Behind the face of a patrol robot's head, one part must join the thin face shell to the metal bracket that carries the head, and hold the camera. Take the screen's centre in the bracket's front plane as datum. The shell's flat inside lies 7.6 mm ahead; its front is a rounded 250 × 234 mm outside, centred 3 mm higher, and curves back from there. The display between them is 210 × 164 × 6.6 mm and must come out to the rear. M3 screws come from behind at 38 mm to each side, 90 mm above and below, and for the camera at 13 mm to each side, 107 mm up; the camera's body is 14 mm square. The 1.6 kg head hangs through this part, and a blocked nod adds 2.6 N m. Indoors, 100 a year.

The frame lies between the flat of the shell in front and the flat bracket behind, as a plate 7.45 mm thick with blind holes, with 100 a year. That suits filament printing in PETG: the flat back lies on the bed and the sides rise straight from it, so no support is needed.

A ring with sides 4.9 mm wide surrounds the display with 1.1 mm of play and gives a long bond line to the shell. Its front stops 0.15 mm short of the shell for glue. Above and below, the ring thickens into 92 mm wide bars for the bracket's four screws. A blocked nod loads these with about 14 N a pair, 2.6 N m over 180 mm.

A 38 mm wide block on the upper bar holds the camera, with a 15 mm square opening for its body. All six screw places are 4 mm holes, 5.5 mm deep, for melted-in M3 inserts, since screws cut straight into plastic would wear at each service. Nearly 2 mm of material stays in front of them.

CAD program (FreeCAD, mm):

```python
"""Display frame, placed as in the robot: x to its left, y backward, z up from the floor. The brief's datum is at (0, -90, 1358)."""

import FreeCAD as App
import Part
from FreeCAD import Vector

FACE_Y = -100  # front of the head
THIN_WALL = 2.4  # of the head's shell
BOND = 0.15  # glue line behind the shells
SCREEN_Z = 1358
CAMERA_Z = 1465
GLASS_ROOM = 1.1
DISPLAY = (210, 164)
BRACKET_Y = -90
BRACKET_BOSSES = [(x, SCREEN_Z + z) for x in (-38, 38) for z in (-90, 90)]
CAMERA_BOSSES = [(-13, CAMERA_Z), (13, CAMERA_Z)]

FRONT_Y = FACE_Y + THIN_WALL + BOND
THICKNESS = BRACKET_Y - FRONT_Y


def plate(width, height, z, radius=0):
    """An upright plate centred at height z, as thick as the frame, with its corners rounded."""
    box = Part.makeBox(width, THICKNESS, height, Vector(-width / 2, FRONT_Y, z - height / 2))
    if radius:
        corners = [e for e in box.Edges if e.BoundBox.YLength > THICKNESS / 2]
        box = box.makeFillet(radius, corners)
    return box


def holes(d, depth, points):
    return [Part.makeCylinder(d / 2, depth, Vector(x, BRACKET_Y, z), Vector(0, -1, 0)) for x, z in points]


frame = plate(DISPLAY[0] + 12, DISPLAY[1] + 12, SCREEN_Z, 8)
frame = frame.fuse(plate(92, DISPLAY[1] + 30, SCREEN_Z, 6))
frame = frame.cut(plate(DISPLAY[0] + 2 * GLASS_ROOM, DISPLAY[1] + 2 * GLASS_ROOM, SCREEN_Z))
frame = frame.fuse(plate(38, 34, CAMERA_Z - 5, 5))
frame = frame.cut(plate(15, 15, CAMERA_Z)).removeSplitter()
for hole in holes(4, 5.5, BRACKET_BOSSES + CAMERA_BOSSES):
    frame = frame.cut(hole)

result = frame
Part.show(result)
```
